The feet of a walking combat robot are bare aluminium plates, 4 mm thick, that stand on edge. They need grip on a smooth indoor ring.

The lower edge, measured from the centre of the foot's eye:
- middle: an arc of 114 mm radius, centred 69 mm above the eye's centre, for 16 degrees each way
- toes: arcs of 26 mm radius that continue it smoothly, and end level, 15.6 mm below the eye's centre and 50.3 mm fore and aft.

Requirements:
- Cover the whole edge, toe to toe.
- At most 3 mm may stand below the edge; the next foot's face is 5.5 mm away sideways.
- Usual load 34 N; up to 190 N along the edge when a foot is caught.
- It must not peel off at the toes.
- Twelve a year, without a mould.

Rubber gives the grip, and the question is how to keep it on a curved edge. A straight strip bent round the toes would always try to spring off. So I cut the sole to its finished curve from 4 mm rubber sheet, and it lies on the edge without strain.

The sheet's thickness gives the sole the same 4 mm width as the plate, so nothing sticks out toward the next foot. The strip is 2 mm thick under the edge, within the 3 mm allowed. Its tread therefore runs on a 116 mm radius, and on 28 mm at the toes.

The edge is about 131 mm long, which gives 131 x 4 = 524 mm2 to bond. A caught foot shears the bond with 190 / 524 = 0.36 MPa on average, but soft rubber hardly spreads the load along the edge. Pressed in by 0.4 mm, the tread touches the floor over 2 x sqrt(2 x 116 x 0.4) = 19 mm, and the 19 x 4 = 76 mm2 of bond above it take 190 / 76 = 2.5 MPa. A toe, with its 28 mm radius, touches over only 2 x sqrt(2 x 28 x 0.4) = 9.5 mm, and the 9.5 x 4 = 38 mm2 there take 190 / 38 = 5 MPa. That is too much to trust to a contact adhesive, so the sole is glued with rubber-toughened cyanoacrylate, on roughened and degreased aluminium. This is not yet tested: one glued foot must take 190 N at a toe before the rest are made. Cutting from sheet needs no mould.

CAD program (build123d, mm):

```python
"""Sole."""

import math
from build123d import *

def polar(radius, angle, start=(0, 0)):
    return start[0] + radius * math.cos(math.radians(angle)), start[1] + radius * math.sin(math.radians(angle))


CRANKS = ((228, 56), (340, 56))
THROW = 9
FOOT_T = 4
SOLE_T = 2
SOLE_R = 116
TOE_R = 28
TOE_ANGLE = 16
FOOT_DROP = CRANKS[0][1] - THROW


def sole_section(inset):
    """What lies at least this distance inside the sole's tread. The centre of the foot's eye is the origin, and +x points up."""
    centre = (SOLE_R - FOOT_DROP, 0)
    toes = [polar(SOLE_R - TOE_R, 180 + hand * TOE_ANGLE, centre) for hand in (-1, 1)]
    with BuildSketch() as section:
        with BuildLine():
            joints = [polar(SOLE_R - inset, 180 + hand * TOE_ANGLE, centre) for hand in (-1, 1)]
            tips = [polar(TOE_R - inset, 180 + hand * 90, toe) for hand, toe in zip((-1, 1), toes)]
            ThreePointArc(joints[0], (inset - FOOT_DROP, 0), joints[1])
            for hand, toe, joint, tip in zip((-1, 1), toes, joints, tips):
                ThreePointArc(joint, polar(TOE_R - inset, 180 + hand * 50, toe), tip)
            Line(*tips)
        make_face()
    return section.sketch


with BuildPart() as sole:
    extrude(sole_section(0), FOOT_T, dir=(0, 0, 1))
    extrude(sole_section(SOLE_T), FOOT_T, dir=(0, 0, 1), mode=Mode.SUBTRACT)

result = sole.part
```
